This is the fixed bottom board of a large telescope's turning base, and 300 are needed a year. Measured from the centre of its top face, it carries a ball ring of 600 mm outside and 540 mm inside diameter, 14 mm high, whose outer ring takes four screws at 292.5 mm radius; the turntable's underside runs 10 mm above the top face. A felt strip of 624 mm outside diameter stands round the ring, a 110 mm pivot flange sits in the middle on four screws at 44 mm radius, and three feet go underneath at 360 mm radius. The ring brings down 800 N, while the pivot takes no weight, only side pushes and 17 Nm of drive torque. A 560 mm dust sheet closes the underside, and a 1 mm strip covers the rim. The base must pass a 900 mm doorway, be light to carry, and stand dew.

The ring is 14 mm high and the gap only 10, so it sits in a groove 4 mm deep. The groove runs out to 628 mm diameter to take the felt as well, and four 8 mm holes at the ring's rim drain it.

The load goes from ring to feet through the outer band alone, 152 mm wide between 267 and 419 mm radius. Taking a third of 800 N over the 624 mm between feet gives 267 x 0.624 / 8 = 21 Nm. With 21 mm of board left under the groove that is 1.9 MPa, low for 25 mm fibreboard, which is cheap, flat and quickly routed.

The middle only holds the pivot, so I cut three windows and leave 40 mm spokes, one toward each foot. That saves about 3.5 kg. Inside corners are rounded to 20 mm. All screws get pilot holes, and lacquer seals the surface. The 838 mm disc is 840 mm with its strip.

The model, in FreeCAD:

```python
"""Ground disc."""

import math

import FreeCAD as App
import Part
from FreeCAD import Vector

BOARD = 25
DISC_D = 838
DISC_GAP = 10
FOOT_R = 360
SLEW_D, SLEW_W, SLEW_H = 600, 15, 14  # the turntable bearing: one ring's width, and the height of both
FELT_D = SLEW_D + 24

ORIGIN = Vector(0, 0, 0)
UP = Vector(0, 0, 1)
DOWN = Vector(0, 0, -1)


def polar(radius, start, count, z=0):
    """Evenly spaced places on a circle."""
    angles = [math.radians(start + i * 360 / count) for i in range(count)]
    return [Vector(radius * math.cos(a), radius * math.sin(a), z) for a in angles]


def drilled(places, d, depth, direction=DOWN):
    """A hole down from each place."""
    drills = []
    for place in places:
        shank = Part.makeCylinder(d / 2, depth + 0.5, place - direction * 0.5, direction)
        tip = Part.makeCone(d / 2, 0, 0.3 * d, place + direction * depth, direction)
        drills.append(shank.fuse(tip))
    return drills


PIVOT_SCREWS = polar(44, 0, 4)
FEET = polar(FOOT_R, 90, 3, -BOARD)
# the turntable only lies on the inner ring, so that the shaft alone centres it
SLEW_SCREWS = polar((SLEW_D - SLEW_W) / 2, 0, 4, DISC_GAP - SLEW_H)

SLEW_GROOVE, DRAIN_D = (SLEW_D - 100, FELT_D + 4), 8  # the groove's inner side runs out into the windows

groove_depth = SLEW_H - DISC_GAP
groove = Part.makeCylinder(SLEW_GROOVE[1] / 2, groove_depth, Vector(0, 0, -groove_depth)).cut(
    Part.makeCylinder(SLEW_GROOVE[0] / 2, groove_depth, Vector(0, 0, -groove_depth))
)

# drains the groove at the bearing's rim
drains = [
    Part.makeCylinder(DRAIN_D / 2, BOARD, place)
    for place in polar(SLEW_D / 2 + 1, 45, 4, -BOARD)
]

# a spoke runs toward each foot
spoke = Part.makeBox(DISC_D, 40, BOARD, Vector(0, -20, -BOARD))
windows = Part.makeCylinder(267, BOARD, Vector(0, 0, -BOARD)).cut(
    Part.makeCylinder(65, BOARD, Vector(0, 0, -BOARD))
)
for angle in (0, 120, 240):
    windows = windows.cut(spoke.rotated(ORIGIN, UP, angle))
upright = [e for e in windows.Edges if abs(e.tangentAt(e.FirstParameter).z) > 0.9]
windows = windows.makeFillet(20, upright).rotated(ORIGIN, UP, 90)

disc = (
    Part.makeCylinder(DISC_D / 2, BOARD, Vector(0, 0, -BOARD))
    .cut(groove)
    .cut(drilled(PIVOT_SCREWS, 2.8, 20))
    .cut(drilled(FEET, 2.8, 20, UP))
    .cut(drilled(SLEW_SCREWS, 2.8, 16))
    .cut(drains)
    .cut(windows)
    .removeSplitter()
)

result = disc
Part.show(result)
```
